Datum: middle of a toy ball, X along its axle, Z up.
- Holds four AAA cells (10.5 x 44.5 mm at most) along X, side by side at Y ±5.35 and ±16.05, Z -19, loaded from +X.
- Contacts, 0.3 mm thick, lie outside the far end with their cell side at X -23. One at Y 0 has 1.5 mm holes 7.4 mm apart in Z; two at Y ±16.05 have them 10.2 mm apart. Conical springs, 6.5 mm wide, stand on some of them.
- Door: inner face at X 23.7. Two 4 mm tabs at Y ±10.7, top at Z -12.25, have barbs 1.3 mm high that catch toward +X at X 22.1. A flange at Z -25.75 to -24.35, Y ±16.05, reaches in to X 21.3. An M2 screw at Y 0, Z -28 enters a 3 x 3 mm insert from X 20.5.
- The springs push the door off with 15 N.
- Room: housing wall at X -23.77 at Z -19, leaning in by 0.7 degrees downward (X -23.70 at Z -25.2); ballast top at Z -25.87 within X ±15, on foam that gives 0.5 mm; motor sleeves above, at Y ±16.5, down to Z -12.2 at X ±9.
- 100,000 a year.

Fifteen newtons act on the door for the toy's whole life, so the box itself holds the door. Two bars, 1.5 mm thick, cross the mouth at Y ±10.7 for the tabs, a notch in its lower edge takes the flange, and a boss for the insert hangs below, tied by a web into the valley between the middle cells. The screw takes nearly half of the 15 N, so the boss's hole is 2.7 mm wide and the insert's knurl melts 0.15 mm into it all round; in a hole of 3 mm, as wide as the insert, it would have nothing to melt into.

It is an ABS moulding, parted at the mouth. Four 10.8 mm bores run into each other and open toward the mouth by 0.55 degrees, so one core pulls straight out. Walls are 1.1 mm.

The contacts sit outside the closed end, where they can be fitted and soldered freely; 7 mm windows let springs and plus nubs through to them. ABS softens cleanly, so 1.4 mm studs are heat-staked over the plates. The heads are 0.3 mm high and end 0.6 mm out from the wall, and two feet of 0.75 mm keep them off the housing. The housing leans in, so at 0.4 mm the lower heads of the two outer contacts would meet it about 0.01 mm before the feet do; 0.3 mm leaves them almost 0.1 mm there.

The model, in FreeCAD:

```python
"""Battery box."""

import math
import FreeCAD as App
import Part
from FreeCAD import Vector

DRAFT = 0.7
CELL_PITCH = 10.7
CELL_Z = -19
BAY_X, BAY_D, BAY_WALL, BAY_END_T, BAY_FOOT, BAY_DRAFT = (-23, 23.7), 10.8, 1.1, 1.1, 0.75, 0.55
CONTACT_T = 0.3
STUD_D, BRIDGE_STUDS, END_STUDS, STUD_HEAD = 1.4, 7.4, 10.2, (2.2, 0.3)  # heads low enough to clear the housing, which leans in
CONE_D = 6.5
DOOR_SCREW_Z = -28
DOOR_BOSS_D = 6.4
DOOR_BOSS_X = 20.5
INSERT_HOLE_D = 2.7  # the knurl of the 3 mm insert melts into it
INSERT_L = 3
DOOR_PLAY = 0.15
DOOR_TAB_W = 4
DOOR_TABS = (-CELL_PITCH, CELL_PITCH)
BAR_T = 1.5
BAR_PLAY = 0.1
DOOR_BARB = 1.3
CELL_YS = [CELL_PITCH * (1.5 - k) for k in range(4)]


def drafted(y0, y1, z0, z1, x0, x1, angle=DRAFT):
    """A block that is y0..y1 by z0..z1 at x0, drawn out to x1, its walls leaning in by angle."""
    lean = abs(x1 - x0) * math.tan(math.radians(angle))
    ends = []
    for x, d in ((x0, 0), (x1, lean)):
        ends.append(Part.makePolygon([
            Vector(x, y0 + d, z0 + d),
            Vector(x, y1 - d, z0 + d),
            Vector(x, y1 - d, z1 - d),
            Vector(x, y0 + d, z1 - d),
            Vector(x, y0 + d, z0 + d),
        ]))
    return Part.makeLoft(ends, True, True)


def along_x(d, x0, x1, y, z, draft=DRAFT):
    """A round boss or core pin, d across at x0 and drafted toward x1."""
    length = abs(x1 - x0)
    base = Vector(min(x0, x1), y, z)
    if not draft:
        return Part.makeCylinder(d / 2, length, base, Vector(1, 0, 0))
    r0, r1 = d / 2, d / 2 - length * math.tan(math.radians(draft))
    if x1 < x0:
        r0, r1 = r1, r0
    return Part.makeCone(r0, r1, length, base, Vector(1, 0, 0))


def bay_body(x0, x1, radius):
    """Four bores side by side and the slot that joins them, radius wide at x0 and opening toward x1."""
    half_y, half_z = 1.5 * CELL_PITCH, radius - 1.7
    body = drafted(-half_y, half_y, CELL_Z - half_z, CELL_Z + half_z, x0, x1, -BAY_DRAFT)
    for y in CELL_YS:
        bore = along_x(2 * radius, x0, x1, y, CELL_Z, -BAY_DRAFT)
        # the cone's seam goes inside the slot
        bore.rotate(Vector(x0, y, CELL_Z), Vector(1, 0, 0), math.copysign(90, y))
        body = body.fuse(bore).removeSplitter()
    return body


MOUTH_R = BAY_D / 2 + BAY_WALL + (BAY_X[1] - BAY_X[0]) * math.tan(math.radians(BAY_DRAFT))
DOOR_TOP = CELL_Z + MOUTH_R - 0.2
BARB_X = BAY_X[1] - BAR_T - BAR_PLAY


def studs(y, span):
    """The two studs through a contact at y, with their heads staked."""
    root = BAY_X[0]
    over = root - CONTACT_T
    pair = []
    for z in (CELL_Z - span / 2, CELL_Z + span / 2):
        stud = along_x(STUD_D, root, over, y, z, 0)
        head = along_x(STUD_HEAD[0], over, over - STUD_HEAD[1], y, z, 0)
        pair.append(stud.fuse(head))
    return pair


def end_windows():
    """Openings in the box's closed end for the springs and the cells' plus nubs."""
    return [along_x(CONE_D + 0.5, BAY_X[0], BAY_X[0] + BAY_END_T, y, CELL_Z, 0) for y in CELL_YS]


def boss_web(x0, x1):
    """Ties the door screw's boss into the valley between the middle cells."""
    half = DOOR_BOSS_D / 2 - 1
    return drafted(-half, half, DOOR_SCREW_Z, CELL_Z, x1, x0, -DRAFT)


def mouth_notches():
    """Room in the mouth for the door's flange, and for its two tabs under their bars."""
    mouth, top = BAY_X[1] + 1, DOOR_TOP + 2 * DOOR_PLAY

    def notch(y, half, z0, z1, floor):
        return drafted(y - half, y + half, z0, z1, mouth, floor, 3)

    return [notch(0, CELL_YS[0] + 0.7, CELL_Z - MOUTH_R - 1, CELL_Z, DOOR_BOSS_X),
            *(notch(y, DOOR_TAB_W / 2 + 0.7, CELL_Z, top, BARB_X - DOOR_BARB - 0.5) for y in DOOR_TABS)]


def battery_box():
    x0, x1 = BAY_X
    box = bay_body(x0, x1, BAY_D / 2 + BAY_WALL)

    # bars for the door's tabs, behind the housing's wall
    bar_w, bar_h = CELL_PITCH + 4, 2.6
    for y in DOOR_TABS:
        bar = Part.makeBox(BAR_T, bar_w, bar_h, Vector(x1 - BAR_T, y - bar_w / 2, CELL_Z + MOUTH_R - bar_h / 2))
        bar = bar.makeFillet(0.5, [e for e in bar.Edges if abs(e.Length - BAR_T) < 1e-6])
        box = box.fuse(bar)

    boss = along_x(DOOR_BOSS_D - 0.4, DOOR_BOSS_X, DOOR_BOSS_X - INSERT_L - 1.6, 0, DOOR_SCREW_Z)
    web = boss_web(DOOR_BOSS_X, DOOR_BOSS_X - INSERT_L - 1.6)
    box = box.fuse(boss).fuse(web).removeSplitter()

    cuts = [bay_body(x0 + BAY_END_T, x1, BAY_D / 2)]
    cuts += end_windows()
    cuts.append(along_x(INSERT_HOLE_D, DOOR_BOSS_X, DOOR_BOSS_X - INSERT_L - 0.6, 0, DOOR_SCREW_Z, 0))
    cuts += mouth_notches()
    for tool in cuts:
        box = box.cut(tool)
    box = box.removeSplitter()

    # feet against the housing's closed side
    added = [along_x(2, x0, x0 - BAY_FOOT, y, CELL_Z, 3) for y in (CELL_PITCH, -CELL_PITCH)]
    added += studs(0, BRIDGE_STUDS)
    for k in (0, 3):  # minus, plus
        added += studs(CELL_YS[k], END_STUDS)
    for shape in added:
        box = box.fuse(shape)
    return box.removeSplitter()


result = battery_box()
Part.show(result)
```
